This link joins a handling robot's shoulder to its elbow. Datum: the shoulder axis is y, and x runs to the elbow axis at 870 mm.

- Shoulder reducer, from the low-y side: Ø245 spigot ending at y = 100, twelve M16 on Ø180, peak torque 8,750 N·m.
- Elbow reducer, same side: Ø170 spigot ending at y = 167, twelve M10 on Ø140.
- Load at the elbow axis: 3.5 kN and 2.2 kN·m, both in the swing plane at y = 0.
- A 20 mm harness enters along the shoulder axis from high y, is clipped halfway, and leaves through a Ø60 tube on the elbow axis.
- Shoulder buffers strike the flanks at x = 174, y = 122 and at x = 108, y = 82.
- An elbow stop tongue at y = 136 to 146 needs an abutment 150 mm from the elbow axis.
- Both reducers' grease must be drained through the link.
- 2,000 a year.

A hollow box suits both the bending and the harness inside it. At 2,000 a year I sand-cast it in ductile iron over two cores. The mould parts through both axes, so the flanks carry 3° to 5° of draft.

At x = 520 the shank is 126 × 168 mm with 9 mm walls and bevelled corners. The moment there is 3.5 × 0.35 + 2.2 = 3.4 kN·m; over about 179,000 mm³ that is 19 MPa, plus about 2 MPa of shear from the load's side offset. At the waist, 104 × 168 mm at x = 660, 3.5 × 0.21 + 2.2 = 2.9 kN·m over about 156,000 mm³ is again 19 MPa, with about 3 MPa of shear. Stiffness, not strength, sets the size.

Each reducer seats on a web, 25 mm thick at the shoulder and 16 mm at the elbow. Wells of 216 and 168 mm behind the webs let a driver reach the screws. At the shoulder, twelve M16 at 97 kN hold 12 × 97 × 0.15 × 0.09 = 15.7 kN·m by friction.

A stepped root gives the buffers their flanks, and a Ø32 lug takes the stop's sleeve. A 144 × 64 mm window in the side wall, near the neutral axis, opens the way to the clip. Drilled ways with M10 threads drain the grease.

The part in FreeCAD (millimetres):

```python
"""Lower arm. J2 is the shoulder axis, J3 the elbow axis."""

import math
import FreeCAD as App
import Part
from FreeCAD import Vector


class Bolts:
    def __init__(self, size, circle, count, length, first=0.5):  # first: pitches from the plane's x to the first screw
        self.size, self.circle, self.count, self.length, self.first = size, circle, count, length, first


class Reducer:
    def __init__(self, inner, ways):
        self.inner, self.ways = inner, ways


class Seat:
    """A round face or bore; at: middles of its floor."""

    def __init__(self, name, side, at, d, rise, fit=False):
        self.name, self.side, self.at, self.d, self.rise, self.fit = name, side, at, d, rise, fit


class Flat:
    """A milled face."""

    def __init__(self, name, side, at, w, h, rise):
        self.name, self.side, self.at, self.w, self.h, self.rise = name, side, at, w, h, rise


class Holes:
    """at: mouths; drilled, reamed, tapped or fine."""

    def __init__(self, name, side, at, d, depth, kind="drilled"):
        self.name, self.side, self.at, self.d, self.depth, self.kind = name, side, at, d, depth, kind


WAYS = {"+X": Vector(1, 0, 0), "-X": Vector(-1, 0, 0), "+Y": Vector(0, 1, 0), "-Y": Vector(0, -1, 0), "+Z": Vector(0, 0, 1), "-Z": Vector(0, 0, -1)}


def facing(side, at=(0, 0, 0)):
    """The placement at a point whose z looks toward a side."""
    x = Vector(0, 1, 0) if side[1] == "X" else Vector(1, 0, 0)
    z = WAYS[side]
    return App.Placement(Vector(at), App.Rotation(x, z.cross(x), z, "ZXY"))


def polar(radius, angle):
    return radius * math.cos(math.radians(angle)), radius * math.sin(math.radians(angle))


def spots(side, at, offsets):
    """Points beside a point, in the plane that looks toward a side."""
    return [facing(side, at).multVec(Vector(u, v, 0)) for u, v in offsets]


def ring(side, at, bolts):
    """The points of a bolt circle."""
    return spots(side, at, [polar(bolts.circle / 2, (k + bolts.first) * 360 / bolts.count) for k in range(bolts.count)])


def dowel_of(bolts):
    """The diamond pin that clocks a flange: diameter, length, and its angle between two screws."""
    return *((10, 24) if bolts.size > 10 else (6, 16)), 180 + (bolts.first - 0.5) * 360 / bolts.count


def dowel_hole(name, side, at, bolts):
    d, length, angle = dowel_of(bolts)
    return Holes(f"{name} dowel", side, spots(f"+{side[1]}", at, [polar(bolts.circle / 2, angle)]), d, length / 2 + 0.5, "reamed")


ARM_L = 870
PITCH = {3: 0.5, 4: 0.7, 5: 0.8, 6: 1, 8: 1.25, 10: 1.5, 12: 1.75, 16: 2}
TAP_DRILL = {3: 2.5, 4: 3.3, 5: 4.2, 6: 5, 8: 6.8, 10: 8.5, 12: 10.2, 16: 14}
CLEAR = {3: 3.4, 4: 4.5, 5: 5.5, 6: 6.6, 8: 9, 10: 11, 12: 13.5, 16: 17.5}
CUP_PLUG = (9, 5)  # DIN 443; closes the holes by which a casting was screwed to the machine
J3_SEAL = (60, 80, 8)
PORT = 10
LEAD_IN = 0.5
O_GROOVE = (2.7, 1.55)
STOCK = 3  # on cast faces that are machined
J2_CARRIER = 100
ARM_WEB = 125
J2_REDUCER = Reducer(Bolts(16, 180, 12, 50), (110, 16))
ARM_WALL, ARM_LID, ARM_DRAFT, ARM_EDGE = 9, 245, 3, 4
ARM_ROWS = [(92, 102, 240, 72, 20, 26), (122, 102, 242, 121, 20, 26), (218, 102, 260, 102, 20, 30), (350, 128, 267, 90, 24, 30), (520, 139, 265, 84, 24, 30),
            (660, 150, 254, 84, 22, 26), (760, 166, 244, 95, 10, 16), (856, 169, 238, 109, 6, 8)]
ROOT_ROWS = [(48, 66, 176, 155, 6, 12), (198, 66, 176, 110, 8, 8), (224, 107, 172, 98, 20, 8)]  # the block that steps down from the shoulder hub to the shank
SHANK_ROOM = [(96, 132, 226, 56, 15, 21), (128, 111, 233, 110, 15, 21)]
ROOT_ROOM = [(100, 76, 167, 108, 8, 8), (191, 76, 167, 101, 8, 8), (216, 116, 163, 89, 16, 8)]
HUB_LUG, HUB_LUG_W = [(-150, 158, 0), (-166, 158, 0), (-170, 142, 8), (-195, 140, 6), (-195, 112, 6), (-170, 110, 8), (-166, 94, 0), (-150, 94, 0)], 56  # x, y, corner radius
HUB_LUG_THREADS = [(-195, 126, z) for z in (-14, 14)]  # for the stop block with which a user narrows J2's range
SHOULDER_HUB = [(0, 52), (318, 57), (328, 68), (328, 166), (302, 181), (262, 186), (252, ARM_LID + STOCK), (0, ARM_LID + STOCK)]
J3_ARM = 162
J3_CARRIER = 167
J3_WEB = 183
TOP_LID = 252
ELBOW_HUB = [(0, J3_ARM - STOCK), (214, J3_ARM - STOCK), (224, 170), (224, 234), (204, TOP_LID + STOCK), (0, TOP_LID + STOCK)]
SHOULDER_WELL = 216
ELBOW_WELL = 168
SHOULDER_LID_BOLTS, ELBOW_LID_BOLTS = Bolts(6, 234, 8, 12), Bolts(6, 186, 6, 12)
HATCH_AT, HATCH, HATCH_WINDOW = (420, 272, 0), (180, 100), (144, 64)
HATCH_SCREWS = [(-81, 0), (81, 0), (-30, 41), (30, 41), (-30, -41), (30, -41)]
ARM_CLIP, ARM_EARTH = (420, 180, 23), (470, 160, -18)
J3_REDUCER = Reducer(Bolts(10, 140, 12, 35), (114, 6))
J3_TUBE_BOLTS = Bolts(5, 75, 4, 12)
ARM_OUTLETS = [("-Z", (0, 107, -164), 98), ("+X", (ARM_L + 112, 175, 0), 60)]  # for the grease of J2 and J3: side, mouth, depth
STOP_LUG, STOP_SLEEVE = (ARM_L - 150, 150, 0), (32, 50, 16)
WEB_HOLES = spots("+Y", (0, ARM_WEB + STOCK, 0), [(0, 50), (0, -50), (-50, 0)])  # hold the casting on the machine
NECK_HOLES = spots("+Y", (690, 256, 0), [(0, 36), (0, -36)])
ARM_CUTS = [
    Seat("J2 pilot", "-Y", [(0, J2_CARRIER, 0)], 245, 9, True),
    Seat("J3 face", "-Y", [(ARM_L, J3_ARM, 0)], 222, STOCK),
    Seat("J3 pilot", "-Y", [(ARM_L, J3_CARRIER, 0)], 170, J3_CARRIER - J3_ARM, True),
    Seat("tube bore", "-Y", [(ARM_L, J3_WEB + STOCK + 1, 0)], 60, J3_WEB + STOCK + 1 - J3_CARRIER, True),
    Seat("shoulder lid face", "+Y", [(0, ARM_LID, 0)], 258, STOCK),
    Seat("J2 screw seats", "+Y", ring("+Y", (0, ARM_WEB, 0), J2_REDUCER.inner), 28, STOCK),
    Flat("hatch face", "+Y", HATCH_AT, HATCH[0] + 10, HATCH[1] + 10, STOCK),
    Seat("elbow lid face", "+Y", [(ARM_L, TOP_LID, 0)], 212, STOCK),
    Seat("J3 screw face", "+Y", [(ARM_L, J3_WEB, 0)], 162, STOCK),
    Seat("O-ring seat", "+Y", [(ARM_L, J3_WEB - O_GROOVE[1], 0)], J3_SEAL[0] + 2 * O_GROOVE[0], O_GROOVE[1]),
    Holes("web holes", "+Y", WEB_HOLES, CUP_PLUG[0], 26, "reamed"),
    Holes("neck holes", "+Y", NECK_HOLES, CUP_PLUG[0], 110, "reamed"),
    Holes("J2 carrier screws", "+Y", ring("+Y", (0, ARM_WEB, 0), J2_REDUCER.inner), CLEAR[16], ARM_WEB - J2_CARRIER + 1),
    Holes("J3 carrier screws", "+Y", ring("+Y", (ARM_L, J3_WEB, 0), J3_REDUCER.inner), CLEAR[10], J3_WEB - J3_CARRIER + 1),
    Holes("tube screws", "+Y", ring("+Y", (ARM_L, J3_WEB, 0), J3_TUBE_BOLTS), 5, 9, "tapped"),
    Holes("shoulder lid screws", "+Y", ring("+Y", (0, ARM_LID, 0), SHOULDER_LID_BOLTS), 6, 12, "tapped"),
    Holes("elbow lid screws", "+Y", ring("+Y", (ARM_L, TOP_LID, 0), ELBOW_LID_BOLTS), 6, 12, "tapped"),
    Holes("hatch screws", "+Y", spots("+Y", HATCH_AT, HATCH_SCREWS), 6, 12, "tapped"),
    Holes("clip and earth screws", "+Y", [ARM_CLIP, ARM_EARTH], 6, 14, "tapped"),
    dowel_hole("J2 carrier", "-Y", (0, J2_CARRIER, 0), J2_REDUCER.inner),
    dowel_hole("J3 carrier", "-Y", (ARM_L, J3_CARRIER, 0), J3_REDUCER.inner),
    Holes("stop lug threads", "-X", HUB_LUG_THREADS, 10, 18, "tapped"),
    Holes("J3 grease well", "-Y", [(ARM_L + J3_REDUCER.ways[0] / 2, J3_CARRIER, 0)], J3_REDUCER.ways[1], 8),
    *[cut for side, at, depth in ARM_OUTLETS for cut in (Holes("grease ways", side, [at], PORT - 1, depth), Holes("grease outlets", side, [at], PORT, 12, "fine"))],
]


def rounded_outline(corners):
    """A closed outline through corners (u, v, radius)."""
    joints = []
    for before, (u, v, radius), after in zip(corners[-1:] + corners[:-1], corners, corners[1:] + corners[:1]):
        corner = Vector(u, v, 0)
        if not radius:
            joints.append([corner])
            continue
        back = (Vector(before[0], before[1], 0) - corner).normalize()
        ahead = (Vector(after[0], after[1], 0) - corner).normalize()
        half = back.getAngle(ahead) / 2
        reach = radius / math.tan(half)
        middle = corner + (back + ahead).normalize() * (radius / math.sin(half) - radius)
        joints.append([corner + back * reach, middle, corner + ahead * reach])
    edges = []
    for joint, following in zip(joints, joints[1:] + joints[:1]):
        if len(joint) == 3:
            edges.append(Part.Arc(*joint).toShape())
        edges.append(Part.LineSegment(joint[-1], following[0]).toShape())
    return Part.Face(Part.Wire(edges))


def spin(outline, on, blend=0):
    """Revolves an outline of (diameter, height) about a placement's z; blend rounds its corners where there is room."""
    corners = []
    for before, (d, z), after in zip(outline[-1:] + outline[:-1], outline, outline[1:] + outline[:1]):
        room = min(math.hypot((d - e) / 2, z - h) for e, h in (before, after))
        corners.append((d / 2, z, min(blend, 0.4 * room) if d else 0))
    half = rounded_outline(corners).rotated(Vector(0, 0, 0), Vector(1, 0, 0), 90)
    return half.revolve(Vector(0, 0, 0), Vector(0, 0, 1), 360).transformed(on.toMatrix())


def prism(face, on, start, end, taper=0):
    """Extrudes a face along a placement's z, from one height to another."""
    face = face.translated(Vector(0, 0, start))
    rise = Vector(0, 0, end - start)
    if taper:
        inset = face.makeOffset2D(-abs(end - start) * math.tan(math.radians(taper)), join=2).translated(rise)
        solid = Part.makeLoft([face.OuterWire, inset.Wires[0]], True, True)
    else:
        solid = face.extrude(rise)
    return solid.transformed(on.toMatrix())


def plate_outline(w, h, r=0):
    return rounded_outline([(u * w / 2, v * h / 2, r) for u, v in ((1, 1), (-1, 1), (-1, -1), (1, -1))])


def slot_outline(length, width):
    r, c = width / 2, (length - width) / 2
    edges = [
        Part.LineSegment(Vector(-c, -r, 0), Vector(c, -r, 0)),
        Part.Arc(Vector(c, -r, 0), Vector(c + r, 0, 0), Vector(c, r, 0)),
        Part.LineSegment(Vector(c, r, 0), Vector(-c, r, 0)),
        Part.Arc(Vector(-c, r, 0), Vector(-c - r, 0, 0), Vector(-c, -r, 0)),
    ]
    return Part.Face(Part.Wire([edge.toShape() for edge in edges]))


def post(side, points, d, start, end):
    """Cylinders at points, from one height to another along a side."""
    way = WAYS[side]
    return [Part.makeCylinder(d / 2, end - start, Vector(at) + way * start, way) for at in points]


def pitch_of(holes):
    return 1 if holes.kind == "fine" else PITCH[holes.d]


def pilot_of(holes):
    """Diameter and depth of the drill that goes before the tap or reamer."""
    if holes.kind == "reamed":
        return holes.d - 0.2, holes.depth + 1
    return holes.d - 1 if holes.kind == "fine" else TAP_DRILL[holes.d], holes.depth + 2 * pitch_of(holes)


def machine(piece, cuts):
    """Takes the machined faces, bores and holes out of a piece."""
    for cut in cuts:
        if isinstance(cut, Flat):
            piece = piece.cut(prism(plate_outline(cut.w, cut.h, 21), facing(cut.side, cut.at), 0, cut.rise + 0.5))
        elif isinstance(cut, Seat) and cut.fit:
            mouth = cut.d + 2 * LEAD_IN
            piece = piece.cut(spin([(0, 0), (cut.d, 0), (cut.d, cut.rise - LEAD_IN), (mouth, cut.rise), (0, cut.rise)], facing(cut.side, cut.at[0])))
        elif isinstance(cut, Seat):
            piece = piece.cut(post(cut.side, cut.at, cut.d, 0, cut.rise + 0.5))
        else:
            piece = piece.cut(post(cut.side, cut.at, cut.d, -cut.depth, 0.5))
            if cut.kind != "drilled":
                d, depth = pilot_of(cut)
                piece = piece.cut(post(cut.side, cut.at, d, -depth, 0))
    return piece


def arm_section(y0, y1, half, inner, outer):
    """Its flanks are drafted from a ridge at the parting, z = 0."""
    ridge = half * math.tan(math.radians(ARM_DRAFT)) / 2
    upper = [(y1 - ridge, half - outer), (y1 - ridge - outer, half), (y0 + ridge + inner, half), (y0 + ridge, half - inner)]
    return rounded_outline([(y1 + ridge, 0, 0), *[(y, z, ARM_EDGE) for y, z in upper], (y0 - ridge, 0, 0), *[(y, -z, ARM_EDGE) for y, z in upper[::-1]]])


def arm_loft(rows):
    wires = [arm_section(*section).OuterWire.transformed(facing("+X", (x, 0, 0)).toMatrix()) for x, *section in rows]
    return Part.makeLoft(wires, True, True)


def arm_skin():
    lug, foot, length = STOP_SLEEVE
    skin = arm_loft(ARM_ROWS)
    for piece in [
        arm_loft(ROOT_ROWS),
        spin(SHOULDER_HUB, facing("+Y"), blend=2),
        # turned so that the hub's seam lies inside the shank
        spin(ELBOW_HUB, facing("+Y", (ARM_L, 0, 0)), blend=2).rotated(Vector(ARM_L, 0, 0), Vector(0, 1, 0), 160),
        prism(slot_outline(*HATCH), facing("+Y", HATCH_AT), -20, STOCK),
        *[prism(rounded_outline(HUB_LUG), App.Placement(), 0, end, taper=2) for end in (-HUB_LUG_W / 2, HUB_LUG_W / 2)],
        spin([(0, -18), (foot + 12, -18), (foot, 0), (lug, 0), (lug, length), (0, length + 1)], facing("-Y", STOP_LUG), blend=1),
    ]:
        skin = skin.fuse(piece)
    return skin


def arm_room():
    shoulder, elbow = facing("+Y"), facing("+Y", (ARM_L, 0, 0))
    room = arm_loft(SHANK_ROOM + [(x, y0 + ARM_WALL, y1 - ARM_WALL, half - ARM_WALL, max(inner - 5, 6), max(outer - 5, 6)) for x, y0, y1, half, inner, outer in ARM_ROWS[2:]])
    room = room.fuse(arm_loft(ROOT_ROOM))
    for piece in [
        *post("+Y", [(0, 0, 0)], 312, 40, ARM_WEB + STOCK),
        *post("+Y", [(ARM_L, 0, 0)], 200, 150, J3_WEB + STOCK),
        *post("+Y", [ARM_CLIP, ARM_EARTH], 22, -60, 0),
        prism(slot_outline(*HATCH), facing("+Y", HATCH_AT), -18, 0),
    ]:
        room = room.cut(piece)
    for piece in [
        spin([(0, ARM_WEB + STOCK), (304, ARM_WEB + STOCK), (304, 162), (290, 170), (240, 176), (234, 222), (SHOULDER_WELL, 228), (SHOULDER_WELL, 262), (0, 262)], shoulder),
        *post("+Y", [(ARM_L, 0, 0)], ELBOW_WELL, J3_WEB + STOCK, 262),
        spin([(0, 150), (164, 150), (164, J3_CARRIER - STOCK), (54, J3_CARRIER - STOCK), (54, 190), (0, 190)], elbow),
        prism(slot_outline(*HATCH_WINDOW), facing("+Y", HATCH_AT), -30, 10),
    ]:
        room = room.fuse(piece)
    return room


def arm_recess():
    """The room in the shoulder hub into which the J2 reducer reaches."""
    return spin([(0, 40), (292, 40), (292, 91), (239, 91), (239, J2_CARRIER - STOCK), (150, J2_CARRIER - STOCK), (130, 112), (0, 112)], facing("+Y"), blend=2)


def arm_casting():
    return arm_skin().cut(arm_room()).cut(arm_recess())


arm = machine(arm_casting(), ARM_CUTS)

result = arm.removeSplitter()
Part.show(result)
```
